The position sensor of a steering servo must follow the output shaft with no rotary play, although the two axes never line up exactly. Design the link between them.

The shaft is steel. Its end has a slot 3.0 long, 2.9 wide and 3.2 deep, with 0.5 mm corner radii. The sensor's brass blade is 2.4 wide and 1.0 thick, lies along the slot's 3.0 mm length, and reaches 2.25 mm in from the slot's mouth. Allow at least 0.1 mm of offset each way in both directions.

The link only has to overcome the sensor's friction. It swings up to 90° each way, thousands of times per race, with a little grease. It is pushed into the slot first, and the blade then enters blind. We build 30,000 servos a year with one link in each.

Play is removed by a light squeeze, so the material must be springy and slide well on metal without much grease. Acetal does both, and a piece this small and numerous is moulded.

It is a block 3.04 x 2.6 x 3.0 mm with a fork in it. At the fork's mouth the length is 0.04 mm tight in the slot, and the fork's 0.96 mm gap is 0.04 mm tight on the blade, so neither joint can rattle. The offset is to be taken by sliding. The block has room for 0.15 mm each way across the slot, and the blade for 0.3 mm each way along the fork.

The fork is 2.2 mm deep and leaves a 0.8 mm bridge that joins the two cheeks. Its mouth flares to about 1.4 mm to catch the blade, and the opposite end has 0.3 mm chamfers to enter the slot.

A solid block is too stiff along its length to slide across the slot. There 0.04 mm is a strain of 1.3%, which in acetal (2,800 MPa) means about 37 MPa, or some 80 N on the 2.2 mm² of flat at each end, so such a block sticks and the sensor's shaft takes the side load. Both cheeks are therefore slit across the middle of their length, 0.5 mm wide and down to the fork's floor, and the length tapers from 3.04 mm at the fork's mouth to 2.95 mm at the bridge end. The width tapers with it, which only adds room. Only the four tips touch the slot's ends, and each bends in by 0.02 mm. They press with at most 4 N at each end, and with less as the bridge gives too. At a friction of 0.2 the block then slides across the slot under less than 2 N.

The part in build123d (millimetres):

```python
"""Coupler. An acetal drive clip that turns the potentiometer without play. The blade has room for 0.3 each way along its fork, and the clip for 0.15 each way across the shaft's slot. z = 0 is the fork's mouth, which lies 0.2 inside the slot's mouth; +z points into the shaft."""

from build123d import *

MOUTH = 0.3  # the chamfer on the end that enters the slot
DRIVE_SLOT_L = 3
DRIVE_SLOT_R = 0.5
COUPLER_W, COUPLER_H, COUPLER_WALL, COUPLER_NIP = 2.6, 3, 0.8, 0.04  # it is so much tight on the blade and along the slot
COUPLER_SLIT, COUPLER_TAPER = 0.5, 0.86  # width, and degrees a side: only the tips at the fork's mouth touch the slot's ends
POT_BLADE_T = 1

gap, depth = POT_BLADE_T - COUPLER_NIP, COUPLER_H - COUPLER_WALL
with BuildPart() as coupler:
    with BuildSketch(mode=Mode.PRIVATE) as outline:
        RectangleRounded(DRIVE_SLOT_L + COUPLER_NIP, COUPLER_W, DRIVE_SLOT_R)
    block = Solid.extrude(outline.sketch.face(), Vector(0, 0, COUPLER_H))
    add(block.draft(block.faces().sort_by(Axis.Z)[1:-1], Plane.XY, COUPLER_TAPER))  # the sides lean in from the fork's mouth
    chamfer(coupler.edges().group_by(Axis.Z)[-1], MOUTH)
    with BuildSketch(Plane.YZ):
        Rectangle(gap, depth, align=(Align.CENTER, Align.MIN))
        Trapezoid(gap + 0.4, 0.4, 63, align=(Align.CENTER, Align.MIN))
    extrude(amount=DRIVE_SLOT_L, both=True, mode=Mode.SUBTRACT)
    Box(COUPLER_SLIT, 2 * COUPLER_W, depth, align=(Align.CENTER, Align.CENTER, Align.MIN), mode=Mode.SUBTRACT)  # slits part the cheeks into four springy tips

result = coupler.part
```
